- One of two long beams on which a foam cutter's table runs. This one also carries the table's rack and travel stops.
- Datum: middle of the length, and the feet's top faces.
- Above: a profile rail 23 wide and 4500 long, with 75 M6 screws at 60 pitch, on a 4 mm resin bed whose underside is at height 120.
- Inner side, 30 from the rail's middle: a rack 2400 long with 20 M6 at 120 pitch, at height 67, its middle 49 toward the front; two stops, 120 long, centred 1390 toward the front and 1290 toward the rear; two switch brackets, 70 long, centred 1205 toward the front and 1105 toward the rear, at height 12; four cross tubes, 50 square, at 1860 and 2215 either way.
- Below: four feet at 1367 pitch, and a cross-member 200 deep at the middle.
- Load: half of table and block, 2.3 kN, moving along the beam; 5 kN lengthways at the rack.
- The beam can't be machined on a mill once welded. 40 a year.

A straight, stiff beam with flat faces above and inside is a hollow section sawn to length. I choose 60 x 120 x 6 mm in S235, 4500 mm long like its rail. With 2.3 kN at mid-span it sags 2300 x 1367³ / (48 x 210,000 x 3.4 x 10⁶) = 0.17 mm between two feet.

The 6 mm wall is there for the screws: it gives each M6 six turns of thread, so no nuts or inserts are needed inside a closed tube. There are 75 threads on top for the rail and 20 in the inner side for the rack.

Welding cross tubes and feet on pulls the beam out of line, and no mill can correct it. The holes are therefore drilled and tapped after welding, those on top through the rail once it is aligned, and the resin makes up the height.

The sawn ends stay open, and their edges are broken by 0.3 mm, since hands reach them.

The part in FreeCAD (millimetres):

```python
"""Left base beam.

Its z runs toward the front, its y up, and its x toward the inner side. The origin is the middle of the section, 60 above the feet's top faces.
"""

import math
import FreeCAD as App
import Part
from FreeCAD import Vector

X, Y = Vector(1, 0, 0), Vector(0, 1, 0)


def row(pitch, count, middle=0):
    return [middle + pitch * (k - (count - 1) / 2) for k in range(count)]


EDGE_BREAK = 0.3  # brushed off the cut edges of sheet and tube that a hand meets
COLUMN_D = 200
MID_Y = COLUMN_D / 2
FOOT_PLATE = (530, 610, 15)
SILL_Z = FOOT_PLATE[2]
SILL_H = 100
SILL_TOP = SILL_Z + SILL_H
BASE_L = 4500
BEAM = (60, 120, 6)
TABLE_RAIL = dict(length=BASE_L, width=23, height=22, waist=16.6, pitch=60, count=75, hole=7, head=11, sink=9, bed=4)  # profile rail 25
MODULE = 2
RACK_Z = 195
RACK_HOLE_DROP = 13
RACK_SCREWS = row(120, 20)
TABLE_Y = 70
JOISTS = row(440, 5)
DRIVE_Y = TABLE_Y + JOISTS[3] / 2
RACK_Y = DRIVE_Y - 38 * math.pi * MODULE


def drill(part, places, axis, d, depth):
    """Drills against axis from each place, running 1 past both faces of the wall."""
    return part.cut([Part.makeCylinder(d / 2, depth + 2, place + axis, axis * -1) for place in places])


def tube_radius(wall):
    return wall + 2


def rounded_bar(w, h, r, length):
    """A bar along z, about its middle, with its long edges rounded."""
    bar = Part.makeBox(w, h, length, Vector(-w / 2, -h / 2, -length / 2))
    return bar.makeFillet(r, [e for e in bar.Edges if abs(e.CenterOfMass.z) < 1e-3 and abs(e.Length - length) < 1e-3])


def tube(w, h, wall, length):
    """A hollow section along z, about its middle."""
    outer = rounded_bar(w, h, tube_radius(wall), length)
    inner = rounded_bar(w - 2 * wall, h - 2 * wall, tube_radius(wall) - wall, length)
    return outer.cut(inner)


def break_edges(part, length, size):
    """Breaks the cut edges at both ends of a tube, outside and inside. With size 0 it stays as it is cut."""
    if not size:
        return part
    return part.makeChamfer(size, [e for e in part.Edges if abs(abs(e.CenterOfMass.z) - length / 2) < 1e-3])


def rail_holes(rail, middle=0):
    return row(rail["pitch"], rail["count"], middle)


with_rack = True

part = tube(*BEAM, BASE_L)
part = break_edges(part, BASE_L, EDGE_BREAK)
part = drill(part, [Vector(0, BEAM[1] / 2, z) for z in rail_holes(TABLE_RAIL)], Y, 6, BEAM[2])
if with_rack:
    level = RACK_Z - RACK_HOLE_DROP - SILL_TOP - BEAM[1] / 2
    part = drill(part, [Vector(BEAM[0] / 2, level, MID_Y - RACK_Y - y) for y in RACK_SCREWS], X, 6, BEAM[2])

result = part
Part.show(result)
```
